A control cabinet of about 18 kg rides on two uprights on our spray cart; this is the left one. Heights count from the underside of the frame rail, which is 50 mm high. The post joins its outer side; the frame is welded steel.

The cabinet's back lies against the post's rear. Its M6 nuts sit at heights 287 and 659, 12.5 mm outboard of the rail's side, and their screws come from the front. The cabinet's middle of mass is 90 mm behind its back. A 10 mm brace is welded to the post's front at 445.

The gun valve goes on the front with M4 screws at 721 and 743, 8.5 mm outboard of the rail's side. An air cock goes on the outer side with M4 screws at 94 and 134. Allow double weight for bumps. Outdoors; 20 a year.

With two posts sharing 18 kg, doubled for bumps, each takes 177 N about 100 mm behind its axis, or 18 N m. A 25 × 25 × 2 square tube in S235 sees about 25 MPa at its drilled section. It also puts its middle 12.5 mm from the rail, in line with the cabinet's nuts.

The post is sawn to 759 mm, so its top reaches just past the upper valve screw, and its foot is level with the rail's underside for a long weld.

The cabinet's screws would crush a thin tube if they clamped both walls. The front wall therefore has 12 mm access holes, and the heads pass through to clamp only the rear wall, which has 6.6 mm holes.

A 2 mm wall gives M4 barely three threads, so valve and air cock get 6 mm holes for rivet nuts, set after powder coating.

The model, in build123d:

```python
"""Left stand post. The origin is the tube's middle at its foot, with x toward the rail, y toward the cabinet and z up; the height constants count from the ground, 206 mm below the foot."""

import math
from build123d import *

FRAME = 50
FRAME_Z = 231
STAND = 25
STAND_WALL = 2
STAND_X = 150
STAND_TOP = 965
STAND_BOLTS = (493, 865)
STAND_FOOT, STAND_ACCESS = FRAME_Z - FRAME / 2, 12  # the cabinet's screws pass the near wall and clamp the far one
VALVE_Z = (952, 920)
VALVE_PITCH = 22
VALVE_OFFSET = 4
VALVE_DROP = 14
AIR_COCK_Z = 320
AIR_COCK_PITCH = 40
X, Y, Z = Vector(1, 0, 0), Vector(0, 1, 0), Vector(0, 0, 1)
BOTH = (-1, 1)
CLEAR = {3: 3.4, 4: 4.5, 5: 5.5, 6: 6.6, 8: 9, 10: 11, 12: 13.5}
RIVET_NUT_HOLE = 6


def sin(degrees):
    return math.sin(math.radians(degrees))


def cos(degrees):
    return math.cos(math.radians(degrees))


def at(origin, z=Z, x=None):
    """A place whose z axis, and if given its x axis, point these ways."""
    return Plane(origin, z_dir=z, x_dir=x if x is not None else (Y if abs(Vector(z).X) > 0.7 else X - Vector(z) * Vector(z).X)).location


class Bore(BasePartObject):
    """A hole from the current place down its z axis."""

    def __init__(self, d, depth):
        super().__init__(Solid.make_cylinder(d / 2, depth + 1, Plane.XY.offset(-depth)), mode=Mode.SUBTRACT)


class Length(BasePartObject):
    """A section sawn to length along z; start and end are mitres about y."""

    def __init__(self, section, length, start=0, end=0):
        reach = section.bounding_box().size.X
        stock = Solid.extrude(section.face().moved(Pos(0, 0, -2 * reach)), (0, 0, length + 4 * reach))
        stock = stock.split(Plane((0, 0, 0), z_dir=(-sin(start), 0, cos(start))), keep=Keep.TOP)
        super().__init__(stock.split(Plane((0, 0, length), z_dir=(-sin(end), 0, cos(end))), keep=Keep.BOTTOM))


def box_section(w, h, wall):
    with BuildSketch() as section:
        RectangleRounded(w, h, 2 * wall)
        RectangleRounded(w - 2 * wall, h - 2 * wall, wall, mode=Mode.SUBTRACT)
    return section.sketch


def make_stand_post():
    section = box_section(STAND, STAND, STAND_WALL)
    with BuildPart() as tube:
        Length(section, STAND_TOP - STAND_FOOT)
        with Locations(*[at((0, -STAND / 2, z - STAND_FOOT), -Y) for z in STAND_BOLTS]):
            Bore(CLEAR[6], STAND)
            Bore(STAND_ACCESS, 2 * STAND_WALL)
    return tube.part


def valve_screws(side):
    return [(side * STAND_X + VALVE_OFFSET, VALVE_Z[side > 0] - VALVE_DROP + k * VALVE_PITCH / 2) for k in BOTH]


side = -1

plain = make_stand_post()
with BuildPart() as tube:
    add(plain)
    with Locations(*[at((x - side * STAND_X, -STAND / 2, z - STAND_FOOT), -Y) for x, z in valve_screws(side)]):
        Bore(RIVET_NUT_HOLE, 2 * STAND_WALL)
    if side < 0:
        with Locations(*[at((-STAND / 2, 0, AIR_COCK_Z + k * AIR_COCK_PITCH / 2 - STAND_FOOT), -X) for k in BOTH]):
            Bore(RIVET_NUT_HOLE, 2 * STAND_WALL)

result = tube.part
```
